- Two of these per instrument, 120 a year: one where a liquid nitrogen line enters the cabinet, one where the gas leaves.
- Datum: the outside of the cabinet wall, on the line's axis; outward is positive.
- The line is a 12.7 mm tube that slides through. Clear bore 13 mm.
- Wall: 2 mm sheet with a 24 mm hole. It must be held firmly against the fitting behind it.
- Fitting behind the wall: 30 mm outside, M20 × 1 thread from -2 to -9, then a relief to -11, then an 18 mm bore from -12 to its floor at -16. This joint must seal.
- Outside, a PTFE hand nut with an M26 × 1.5 thread, 43 mm across, presses an O-ring of 12.7 × 2.62 mm against the end face and the tube.
- The next line is 60 mm away.
- Cold, still nitrogen gas at up to 0.5 bar.

The body must seal inward, clamp the wall, and offer a face and thread to the hand nut. All of that is round, so I turn it from 304, which stays tough in the cold.

The nose is 17.9 mm across and 15.5 mm long, and ends 0.5 mm short of the fitting's floor. The collar therefore lands on the wall first and clamps it. An O-ring groove at -13 mm, 15.7 mm across its floor, squeezes a 1.5 mm cord by 23% in the 18 mm bore.

The collar is 30 mm across, so it covers the 24 mm hole by 3 mm. Two flats at 27 mm take a spanner and still leave 1.5 mm of cover. Beyond it a 22 mm neck carries the M26 × 1.5 thread out to 31 mm. This puts the nut more than 20 mm off the wall, where fingers get round it. The end face stays flat for the line's O-ring.

The model, in build123d:

```python
"""Coupling body. Quick coupling for 12.7 tube; it clamps the cabinet wall against the fitting behind it."""

from build123d import *

LEAD_IN = 0.4  # chamfer of a spigot that enters a close bore
THIN_CORD, THICK_CORD = 1.5, 2.62
GLAND = {THIN_CORD: (2.1, 1.15), THICK_CORD: (3.6, 2.05)}  # width and depth of a face seal's groove
BAYONET_BORE = 13
COUPLING_THREAD, COUPLING_NOSE, COUPLING_SEAL_AT, COUPLING_L, NUT_THREAD = 20, 18, -13, 31, 26
COUPLING_PITCH = 1
COUPLING_GRIP = 9
NUT_GRIP = 8
THREAD_RELIEF = 2
COLLAR_H = 8
COLLAR_FLATS = 27
NOSE_L = 15.5
NOSE_GROOVE_W = 2
COUPLING_COLLAR_D = 30
COUPLING_NECK_D = 22
UPRIGHT = (Align.CENTER, Align.CENTER, Align.MIN)


def within(frames, places):
    """Each of the places in each of the frames."""
    listed = lambda v: v if isinstance(v, list) else [v]
    return [frame * place for frame in listed(frames) for place in listed(places)]


def raised(places, height):
    return within(places, Pos(0, 0, height))


def turned(*profile, mode=Mode.ADD):
    """Revolves (radius, z) points about z."""
    with BuildSketch(Plane.XZ) as section:
        Polygon(*profile, align=None)
    revolve(section.sketch, Axis.Z, mode=mode)


def boss(d, start, end, places=Pos()):
    with Locations(*raised(places, start)):
        Cylinder(d / 2, end - start, align=UPRIGHT)


def drill(places, d, depth):
    """Holes that run from each place against its z."""
    with Locations(*raised(places, -depth)):
        Cylinder(d / 2, depth, align=UPRIGHT, mode=Mode.SUBTRACT)


def bore(d, start, end):
    drill(Pos(0, 0, end), d, end - start)


def threaded_end(d, pitch, length, relief):
    """A male thread under the shoulder at z = 0, with its relief and a chamfered tip."""
    depth = 0.7 * pitch
    core = d / 2 - depth
    turned((0, -length), (core, -length), (d / 2, depth - length), (d / 2, -relief), (core, -relief), (core, 0), (0, 0))


with BuildPart() as body:
    boss(COUPLING_NOSE - 0.1, -NOSE_L, 0)
    chamfer(body.edges().sort_by(Axis.Z)[0], LEAD_IN)
    with BuildSketch(Plane.XZ):
        with Locations((COUPLING_NOSE / 2, COUPLING_SEAL_AT)):
            Rectangle(2 * GLAND[THIN_CORD][1], NOSE_GROOVE_W)  # O-ring groove
    revolve(axis=Axis.Z, mode=Mode.SUBTRACT)
    threaded_end(COUPLING_THREAD, COUPLING_PITCH, COUPLING_GRIP - 0.5, THREAD_RELIEF)  # M20 x 1
    boss(COUPLING_COLLAR_D, 0, COLLAR_H)
    boss(COUPLING_NECK_D, COLLAR_H, COUPLING_L)
    boss(NUT_THREAD, COUPLING_L - NUT_GRIP, COUPLING_L)  # M26 x 1.5
    chamfer(body.edges().sort_by(Axis.Z)[-1], 1)
    bore(BAYONET_BORE, -NOSE_L, COUPLING_L)
    with GridLocations(COLLAR_FLATS + 5, 0, 2, 1):
        Box(5, 20, COLLAR_H, align=UPRIGHT, mode=Mode.SUBTRACT)  # spanner flats

result = body.part
```
